This box hangs from a drone on two posts. It houses a voltage regulator and holds the rest of the search gear, including the arm, on its front face.

Datum: the box's lower left front corner; x right, y aft, z up.

- Posts: 5 mm, at x = 21.25 and 32.75, y = 20. They stand on the floor at z = 2 and leave upward. M3 screws enter them from below.
- Neighbouring box on the front face, from x = 42 and up to z = 36. It takes 2.9 mm thread-forming screws at x = 49 and 65, z = 7 and 30.
- Regulator, 26 × 14 × 42 mm, centred at x = 29, z = 30, ahead of the posts.
- Supply lead, 10 mm, through the left wall at y = 13, z = 23, in a grommet for a 16 mm hole and 2 mm panel.
- Outgoing plug, 7 × 12 mm with its play, through the front at x = 7, z = 41.
- 10 N on the coil gives 7.0 N m at the roof, weight included.
- Access from the rear. 20 a year.

The box is first a bracket and then a housing. Its posts pass through two blocks, one in the floor and one under the roof, each about 7 mm tall. Their centres are about 51 mm apart, so 7.0 N m becomes 137 N at each block, or at most about 2.3 MPa on the holes of two posts. The holes are 5.2 mm.

The outside is 76 × 32 × 60 mm, and the rear is open for the regulator and the screwdriver. The walls are 2 mm, which suits the grommet. Where the neighbour is screwed on, the front wall grows to 4 mm, because those screws carry the arm's moment. The regulator fits between the post blocks, with 1 mm above and below. It goes in before the posts, which then bar its way out to the rear; to change it, unplug the search gear from the drone and raise the drone by 60 mm, because the parked coil hangs just above the ground. Then hold the gear, which hangs on the posts' two M3 screws, undo these and lower the box 58 mm off the posts.

Four corner bosses take small thread-forming screws for a cover.

Blocks, bosses and openings on several sides would need a costly mould for 20 a year. Powder-printed PA12 needs no supports and is tough under the screws. I build it with the post holes upright.

CAD program (build123d, mm):

```python
"""Hanger box. The brief's datum, the lower left front corner, lies at (8, 64, 9) here; the axes run the same way."""

from build123d import *

HUB_HEIGHT = 632
WALL = 2
FIT = 0.2  # play between printed pieces
M3_CLEAR = 3.4
PILOT_22 = 1.8
CLEAR_29 = 3.3
BIG_GROMMET = (16, 11, 21, 2)
HANGER_Y = 70
HANGER_POST_D = 5
HANGER_POST_X = 5.75
BASE_AT = (-35, -14, 418 - HUB_HEIGHT)
BASE_X = (-65, 50)
FEED_SLOT = (12, 7)  # passes an XT30
DETECTOR_X, DETECTOR_Y, DETECTOR_Z = (BASE_X[1], 88), (-3, 64), (-14, 45)
BOX_LID_T = 3
JOINT_WALL = 4
REAR_X, REAR_Y, REAR_Z = (8, 84), (DETECTOR_Y[1], 99), (9, 69)
REAR_SCREWS = [(x, z) for x in (57, 73) for z in (16, 39)]  # x, z into the detector box
TOOL_INLET, REAR_OUTLET = (77, 32), (15, 50)  # y, z and x, z
POSTS_AT = (-BASE_AT[0], HANGER_Y - BASE_AT[1], REAR_Z[0] + WALL)
UP = (Align.CENTER, Align.CENTER, Align.MIN)
DOWN = (Align.CENTER, Align.CENTER, Align.MAX)


def facing(at, way):
    """A place whose z points along way."""
    return Location(Plane(at, z_dir=way))


def span(x, y, z):
    """A block between two values on each axis."""
    return Solid.make_box(x[1] - x[0], y[1] - y[0], z[1] - z[0], Plane((x[0], y[0], z[0])))


def inset(limits, low, high):
    return limits[0] + low, limits[1] - high


REAR_LID_SCREWS = [(x, z) for x in inset(REAR_X, 4.5, 4.5) for z in inset(REAR_Z, 4.5, 4.5)]

mouth = REAR_Y[1] - BOX_LID_T
x, y, z = POSTS_AT
with BuildPart() as box:
    add(span(REAR_X, (REAR_Y[0], mouth), REAR_Z))
    fillet(box.edges().filter_by(Axis.Y), 2)
    add(span(inset(REAR_X, WALL, WALL), (REAR_Y[0] + WALL, mouth), inset(REAR_Z, WALL, WALL)), mode=Mode.SUBTRACT)
    with Locations(*[facing((i, mouth, j), (0, 1, 0)) for i, j in REAR_LID_SCREWS]):
        Box(5.6, 5.6, 9, align=DOWN)
        Cylinder(PILOT_22 / 2, 7, align=DOWN, mode=Mode.SUBTRACT)
    add(span((DETECTOR_X[0] + 1, REAR_X[1] - 1), (REAR_Y[0] + 1, REAR_Y[0] + JOINT_WALL), (REAR_Z[0] + 1, DETECTOR_Z[1])))
    for low in (z - 1, REAR_Z[1] - WALL - 6):  # sockets of the posts in floor and roof
        add(span((x - 11, x + 11), (REAR_Y[0] + 1, y + 5), (low, low + 7)))
    with Locations((x - HANGER_POST_X, y, z), (x + HANGER_POST_X, y, z)):
        Cylinder(HANGER_POST_D / 2 + FIT / 2, REAR_Z[1], align=UP, mode=Mode.SUBTRACT)
        Cylinder(M3_CLEAR / 2, WALL, align=DOWN, mode=Mode.SUBTRACT)
    with Locations(*[facing((i, REAR_Y[0], j), (0, 1, 0)) for i, j in REAR_SCREWS]):
        Cylinder(CLEAR_29 / 2, JOINT_WALL, align=UP, mode=Mode.SUBTRACT)
    with BuildSketch(Plane.XZ.offset(-REAR_Y[0])), Locations(REAR_OUTLET):
        RectangleRounded(*FEED_SLOT, 1, rotation=90)
    extrude(amount=-WALL, mode=Mode.SUBTRACT)
    with Locations(facing((REAR_X[0], *TOOL_INLET), (1, 0, 0))):
        Cylinder(BIG_GROMMET[0] / 2, WALL, align=UP, mode=Mode.SUBTRACT)

result = box.part
```
